We need the housing for the spiral spring of a tool balancer. It bolts to the front of the rope drum, turns with it, and is exchanged together with its spring. Distances run forward from the drum's front face, angles clockwise as seen from the front.
- Spring: needs radius 75, of which its outer hook takes 74.2, and reaches 39.5 mm forward. A separate lid with a 1 mm flange closes the rear, between this part and the drum.
- Drum: 192 mm across; six M6 holes at radius 88, at 25, 85, 145, 205, 310 and 335°. The lid also has four 3.1 mm holes at radius 85, at 45, 120, 190 and 297°.
- A hub 30 mm across enters from the front.
- At 0°, 17 mm forward, a 9.5 mm safety pin slides radially through the wall. In an emergency it presses on the hole's edge with 1.9 kN (estimate).
- A spring anchor is welded inside and the pin's bracket outside.
- Room: radius 98, but 92 between 11 and 23 mm forward and 83 beyond 33 mm; front limit 43 mm, but 40 mm within radius 20, where the fixed cover has bosses.
- Spring torque 16.7 N m. Greased inside, damp air. 4,000 a year.

A round cup with a flange holds the spring and bolts straight to the drum. I draw it from 1.5 mm DC01, a soft sheet that takes the depth of 41 mm and welds well, as the anchor and the bracket require. Bare, it would rust in the damp air, so the case is zinc-plated after welding.

- **Cup:** 152 mm inside, which leaves 1 mm round the spring's space, except in the front corner. There the 4 mm bend cuts 0.2 mm into the space, whose corner lies √(3² + 3²) = 4.2 mm from the bend's centre. The spring itself, at radius 74.2, comes to √(2.2² + 3²) = 3.7 mm and clears the bend by 0.3 mm. The front wall's inner face is 40.5 mm forward of the drum, 1 mm clear of the strip. To free the whole space, the wall must move 0.5 mm further forward: the space's corner then lies √(3² + 2.5²) = 3.9 mm from the bend's centre, and the case ends at 42.5 mm, within the limit of 43 mm.
- **Flange:** 192 mm across, like the drum, with six 6.6 mm holes for the bolts and four of 3.1 mm to rivet the lid on. The spring then stays shut in when the cartridge is changed.
- **Front hole:** 46 mm, so the hub passes and the cover's bosses clear by 3 mm, while the wall still covers most of the coils.
- **Pin hole:** 9.8 mm, a sliding fit for the pin. The emergency load gives 1,900 N / (9.5 x 1.5 mm) = 133 N/mm² on its edge.
- **Bends:** at least 4 mm inside radius, so the sheet doesn't tear in the draw. The holes are cut afterwards, because drawing would pull them out of place.

The model, in build123d:

```python
"""Spring case. z runs to the rear, and the drum's front face is at z = 36."""

import math
from build123d import *

BOLT_HOLE = 6.6
ROPE_TURNS = 16 / 3
DRUM_TURN = (180 - 360 * ROPE_TURNS) % 360
DRUM_R = 96
DRUM_FRONT = 36
CASE_BOLT_R, CASE_BOLTS = 88, (25, 85, 145, 250, 275, 325)  # the drum's own angles; DRUM_TURN is added to place them on the case
STOP_Y = 19
CASE_R, CASE_T, CASE_FRONT, CASE_BEND, CASE_HOLE = 76, 1.5, -6, 4, 46
LID_T = 1
LID_RIVET_D, LID_RIVET_R, LID_RIVETS = 3, 85, (45, 120, 190, 297)
CASE_REAR, CASE_OUT = DRUM_FRONT - LID_T, CASE_R + CASE_T
ARREST_D = 9.5
ARREST_PLAY = 0.3


def polar(r, angle):
    return r * math.cos(math.radians(angle)), r * math.sin(math.radians(angle))


ARREST = Pos(0, 0, STOP_Y) * Rot(0, 90, 0)


def outline(corners):
    """A face through corners (x, y) or (x, y, radius)."""
    with BuildSketch() as face:
        Polygon(*[c[:2] for c in corners], align=None)
        for x, y, r in (c for c in corners if len(c) == 3):
            fillet(face.vertices().sort_by_distance((x, y, 0))[0], r)
    return face.sketch


def turned(profile):
    """A solid about z from corners (r, z) or (r, z, radius)."""
    with BuildPart() as solid:
        with BuildSketch(Plane.XZ):
            add(outline(profile))
        revolve()
    return solid.part


CASE_INSIDE = [(0, CASE_FRONT + CASE_T), (CASE_R, CASE_FRONT + CASE_T, CASE_BEND), (CASE_R, CASE_REAR, CASE_BEND + CASE_T)]
CASE_OUTSIDE = [(CASE_OUT, CASE_REAR - CASE_T, CASE_BEND), (CASE_OUT, CASE_FRONT, CASE_BEND + CASE_T), (0, CASE_FRONT)]
FLANGE_HOLES = [*[(BOLT_HOLE, polar(CASE_BOLT_R, a + DRUM_TURN)) for a in CASE_BOLTS], *[(LID_RIVET_D + 0.1, polar(LID_RIVET_R, a)) for a in LID_RIVETS]]

with BuildPart() as case:
    add(turned([*CASE_INSIDE, (DRUM_R, CASE_REAR), (DRUM_R, CASE_REAR - CASE_T), *CASE_OUTSIDE]), rotation=(0, 0, 60))
    Hole(CASE_HOLE / 2)
    for d, at in FLANGE_HOLES:
        with Locations(at):
            Hole(d / 2)
    with Locations(ARREST * Pos(0, 0, CASE_R)):
        Cylinder((ARREST_D + ARREST_PLAY) / 2, 10, mode=Mode.SUBTRACT)

result = case.part
```
